- One motor drives two rack wheels on opposite sides of a gantry's bridge. This is the long middle of the shaft between them, and it keeps both sides in step.
- Torque: up to 135 N m, reversing, at 190 rpm.
- Twist: no more than 1° over its length at that torque.
- Ends: turned end pieces, made to suit this part and welded to it, lead into 25 mm clamp couplings. The faces against which this part butts are 1,062 mm apart.
- Room: it passes through two slots 70 mm wide, centred on its axis, and needs 10 mm of air all round.
- The couplings take up misalignment, so no bending reaches it except its own weight.
- Indoors, painted with the machine.
- Needed: 40 a year.

Twist decides here, not strength. A 40 × 3 mm tube has J = π/32 × (40⁴ − 34⁴) = 120,000 mm⁴. At 135 N m over 1,062 mm it turns 0.86°, inside the 1° allowed, and the shear stress is only 22 MPa. A 30 × 3 tube would turn 2.2°.

The diameter leaves 15 mm of air in the 70 mm slots. A solid bar of the same diameter would add weight at the middle, where it does least for twist.

S235 tube is sawn square to 1,062 mm. The plain bore and square ends locate the turned end pieces, so the tube needs no machining at its ends.

Once the second end piece is on, the tube is closed, and air heated by welding would blow through the last of the seam. A 4 mm hole through one wall at mid-length lets it out.

The model, in build123d:

```python
"""Shaft tube."""

from dataclasses import dataclass
from build123d import *

X = Vector(1, 0, 0)
ON_BASE = (Align.CENTER, Align.CENTER, Align.MIN)
G_EIGHTH, G_QUARTER = 9.728, 13.157  # pipe threads, ISO 228
GLAND = 20  # M20 x 1.5, EN 60423
PITCH = {3: 0.5, 4: 0.7, 5: 0.8, 6: 1, 8: 1.25, 10: 1.5, 12: 1.75, 16: 2, GLAND: 1.5, G_EIGHTH: 0.907, G_QUARTER: 1.337}  # ISO 261
TAP_DRILL = {3: 2.5, 4: 3.3, 5: 4.2, 6: 5, 8: 6.8, 10: 8.5, 12: 10.2, 16: 14, GLAND: 18.5, G_EIGHTH: 8.8}


@dataclass
class Holes:
    """Like holes that enter at the points `at` and run `along` for `depth`."""
    d: float
    at: list
    along: Vector
    depth: float
    kind: str = "drilled"  # or tapped, reamed
    blind: bool = False
    sink: float = 0  # diameter of the counterbore
    sunk: float = 0  # and its depth

    @property
    def drilled_depth(self):
        return self.depth + (3 * PITCH[self.d] if self.blind and self.kind == "tapped" else 0)

    def seats(self, *places):
        """Where the screw heads bear, on each placed copy of the piece."""
        return [place * Plane(Vector(p) + self.along * self.sunk, z_dir=-self.along).location for place in places for p in self.at]

    def threads(self):
        return [{"male": False, "d": self.d, "pitch": PITCH[self.d], "from": list(p), "to": list(Vector(p) + self.along * self.depth)} for p in self.at]


def drill(*patterns):
    """Cuts hole patterns into the part that is being built."""
    for holes in patterns:
        with Locations(*[Plane(p, z_dir=holes.along) for p in holes.at]):
            Cylinder(holes.d / 2, holes.depth, align=ON_BASE, mode=Mode.SUBTRACT)
            if holes.sink:
                Cylinder(holes.sink / 2, holes.sunk, align=ON_BASE, mode=Mode.SUBTRACT)
            if holes.drilled_depth > holes.depth:
                Cylinder(TAP_DRILL[holes.d] / 2, holes.drilled_depth, align=ON_BASE, mode=Mode.SUBTRACT)


GEAR_W = 22
BEARING_W = 17
X_RACK_Y = 792
GEAR_FACE_Y = X_RACK_Y - GEAR_W / 2
WHEEL_HUB_L = 18
WHEEL_NOSE_L = 13
BEARING_Y = GEAR_FACE_Y - WHEEL_HUB_L - WHEEL_NOSE_L - BEARING_W
BEARING_SPAN = 80
WHEEL_SHAFT_TAIL = 45
COUPLING_GAP = 10
COUPLING_Y = BEARING_Y - BEARING_SPAN - WHEEL_SHAFT_TAIL - COUPLING_GAP / 2
SHAFT_TUBE_D = 40
SHAFT_TUBE_WALL = 3
STUB_COLLAR = 12
STUB_L = 55
SHAFT_TUBE_L = 2 * (COUPLING_Y - COUPLING_GAP / 2 - STUB_L - STUB_COLLAR)
SHAFT_TUBE_VENT = Holes(4, [(SHAFT_TUBE_D / 2, 0, 0)], -X, SHAFT_TUBE_WALL + 1)

with BuildPart() as tube:
    with BuildSketch():
        Circle(SHAFT_TUBE_D / 2)
        Circle(SHAFT_TUBE_D / 2 - SHAFT_TUBE_WALL, mode=Mode.SUBTRACT)
    extrude(amount=SHAFT_TUBE_L / 2, both=True)
    drill(SHAFT_TUBE_VENT)

result = tube.part
```
